Over the left rear wheel of a robot mower we need a cover that keeps hands and thrown grass away from the tyre and carries the body's lines outward.

Coordinates start on the ground under the middle of the rear axle: x to the left, y to the rear, z up. The tyre's lugs turn at radius 105 mm about y 0, z 105, between x 152 and 198. Two hollow posts of the body offer flat heads at (125, −30, 210) and (122, 28, 218), with 4.2 mm screws coming up through them. The body's trim stands along the inner side at x 105 to 107.5 and hides what lies against it. Toward the front it spreads under the cover as a ledge: at y −120 this falls from about z 176 at x 111 to z 156 at x 147.

Somebody may press down with 80 N at x 140, y 0. The cover lives in full sun and gets hosed. Quantity: 20,000 a year.

Full sun and a visible face lead to ASA, injection moulded with an even 2.5 mm wall. The skin follows the wheel from y −127 to y 116 and ends in a lip at its outer edge. The lip comes nearest to the lugs and stays about 15 mm off them, enough for wet grass to pass.

To keep hands off the tyre, the skin goes out to x 198 and its rear end comes down to z 160 at y 116, as the front does. An outer edge at x 166 would leave 32 of the tyre's 46 mm bare, and a rear end at y 55 would leave all of it bare behind that.

Behind the trim, the body's shoulder falls from about z 189 at x 106, y 78 to z 150 at x 143, y 107. The skin's inner edge drops to it there and follows it outward, about 4 to 9 mm off the body: clear of it, but too close for a hand to get through.

Two bosses reach down from the skin to the posts and take the screws from below, so no fastener shows.

The load presses outside both bosses and would bend the skin about them. A 1.6 mm gusset therefore runs from each boss outward under the skin and ends in it 22 mm from the screw's axis. With half the load on the rear one, which has the longer lever, 40 N × 18 mm on a web about 15 mm deep (60 mm³) gives 12 MPa.

The inner edge has a flat for the gate, where the trim covers the mark. Bosses and gussets all draw downward, so a two-plate mould is enough.

The model, in CadQuery:

```python
"""Left fender."""

import math
import cadquery as cq

WALL = 2.5
PIN_DRAFT = 0.6
FENDER_EDGE = 107.2
# Stations from front to rear: inner edge, crease, outer edge, lip. The lip covers the tyre out to x 198; behind the trim the inner edge follows the body's shoulder.
FENDER_ROWS = [
    ((116, -127, 175.8), (147, -117, 165), (196, -115, 161), (198, -112, 157)),
    ((112, -116, 189), (149, -108, 181), (196, -106, 178), (198, -103, 174)),
    ((109, -94, 205), (152, -88, 201), (196, -87, 200), (198, -84, 195.5)),
    ((108, -54, 223.3), (159, -48, 224), (196, -48, 225), (198, -46, 220)),
    ((107, -6, 234.4), (166, 0, 233), (196, 0, 233), (198, 0, 228)),
    ((107, 26, 238.5), (155, 28, 237.5), (196, 29, 231), (198, 28, 226)),
    ((107, 52, 236), (152, 58, 222), (196, 60, 219), (198, 58, 214.5)),
    ((109, 62, 196), (150, 86, 202), (196, 87, 200), (198, 84, 196)),
    ((119, 92, 182), (150, 105, 180), (196, 106, 178), (198, 103, 174)),
    ((136, 115, 161), (150, 116, 160), (196, 116, 160), (198, 113, 156.5)),
]
FENDER_SEATS = [(125, -30, 210), (122, 28, 218)]
PILOT = {2.9: 2.3, 3.5: 2.8, 4.2: 3.3}
BOSS = {2.9: 6.2, 3.5: 7.4, 4.2: 8.6}
SINK = 0.5  # how far a boss reaches into the wall that carries it


def flow(points):
    """Points on the smooth curve that hugs a polygon, two for each corner. The curve keeps its ends."""
    p = [cq.Vector(*q) for q in points]
    out = [q for a, b, c in zip(p, p[1:], p[2:]) for q in ((a + b) / 2, (a + b * 6 + c) / 8)]
    return [p[0], *out, (p[-2] + p[-1]) / 2, p[-1]]


def inward(rails, wall):
    """The rails of the inner face, a wall's thickness behind the outer, mitred at each crease."""
    out, count = [], len(rails[0])
    hand = math.copysign(1, (rails[1][3] - rails[1][2]).cross(rails[2][2] - rails[1][2]).z)
    for k, rail in enumerate(rails):
        row = []
        for i, p in enumerate(rail):
            along = rail[min(i + 1, count - 1)] - rail[max(i - 1, 0)]
            sides = [p - rails[k - 1][i]] * (k > 0) + ([rails[k + 1][i] - p] if k + 1 < len(rails) else [])
            normals = [along.cross(side).normalized() * hand for side in sides]
            row.append(p - (normals[0] + normals[-1]) * (wall / (1 + normals[0].dot(normals[-1]))))
        out.append(row)
    return out


def strips(rails, blends):
    """The faces between neighbouring rails, with a blend of the given width along each inner rail."""
    faces, last = [], rails[0]
    for before, rail, after, blend in zip(rails, rails[1:], rails[2:], blends):
        a, b = (
            [p + (q - p) * (blend / ((q - p).Length + 2.1 * blend)) for p, q in zip(rail, other)]
            for other in (before, after)
        )
        middle = [(p + q * 2 + r) / 4 for p, q, r in zip(a, rail, b)]
        faces.append(cq.Face.makeRuledSurface(spline(last), spline(a)))
        wires = [cq.Wire.assembleEdges([spline(points)]) for points in (a, middle, b)]
        faces.append(cq.Solid.makeLoft(wires).Faces()[0])
        last = b
    return [*faces, cq.Face.makeRuledSurface(spline(last), spline(rails[-1]))]


def spline(points):
    return cq.Edge.makeSpline(points, parameters=list(range(len(points))), scale=False)


def closed_up(faces):
    return cq.Solid.makeSolid(cq.Shell.makeShell(faces))


def panel(rails, blends, wall=WALL):
    """An even wall under a surface that is stretched over rails."""
    rails = [flow(rail) for rail in rails]
    outer, inner = strips(rails, blends), strips(inward(rails, wall), blends)
    edges = [pair for a, b in zip(outer, inner) for pair in zip(a.Edges(), b.Edges())]
    middles = [edge.Center() for edge, _ in edges]
    rims = [
        cq.Face.makeRuledSurface(*pair)
        for pair, m in zip(edges, middles)
        if sum((m - n).Length < 1e-4 for n in middles) == 1
    ]
    return closed_up(outer + inner + rims)


def tan(degrees):
    return math.tan(math.radians(degrees))


def screw_boss(at, size, z0, z1):
    """A boss for a thread-forming screw: its face at z0, widening toward its root at z1."""
    hole, rim, lean = PILOT[size] / 2 + 0.075, BOSS[size] / 2, abs(z1 - z0) * tan(PIN_DRAFT)
    return (
        cq.Workplane("XZ")
        .polyline([(hole, z0), (rim, z0), (rim + lean, z1), (hole - lean, z1)])
        .close()
        .revolve(360, (0, 0, 0), (0, 1, 0))
        .translate((at[0], at[1], 0))
    )


def gusset(x, y, z):
    """A drafted rib beside a boss, with a sloping lower edge."""
    half, lean = 0.8, (261 - z) * tan(PIN_DRAFT)
    side = (
        cq.Workplane("XZ", origin=(0, y, 0))
        .polyline([(x + 3, z + 1), (x + 27, z + 19), (x + 27, 260), (x + 3, 260)])
        .close()
        .extrude(3, both=True)
    )
    return (
        cq.Workplane("YZ", origin=(x, 0, 0))
        .polyline([(y - half, z), (y + half, z), (y + half + lean, 261), (y - half - lean, 261)])
        .close()
        .extrude(40)
        .intersect(side)
    )


def up_to(sheet, solid):
    """What lies under the sheet of a solid, raised a little into it."""
    return solid.translate((0, 0, -SINK)).cut(sheet).solids("<Z").translate((0, 0, SINK))


def fender_skin():
    return panel(list(zip(*FENDER_ROWS)), (3, 2))


def make_left_fender():
    skin = fender_skin()
    fender = cq.Workplane(obj=skin)
    for seat in FENDER_SEATS:
        fender = fender.union(up_to(skin, screw_boss(seat, 4.2, seat[2], 260)))
    for seat in FENDER_SEATS:
        fender = fender.union(up_to(skin, gusset(*seat)))
    # a flat for the gate
    return fender.cut(cq.Workplane("XY").box(4, 120, 30).translate((FENDER_EDGE - 2, 10, 230)))


result = make_left_fender()
```
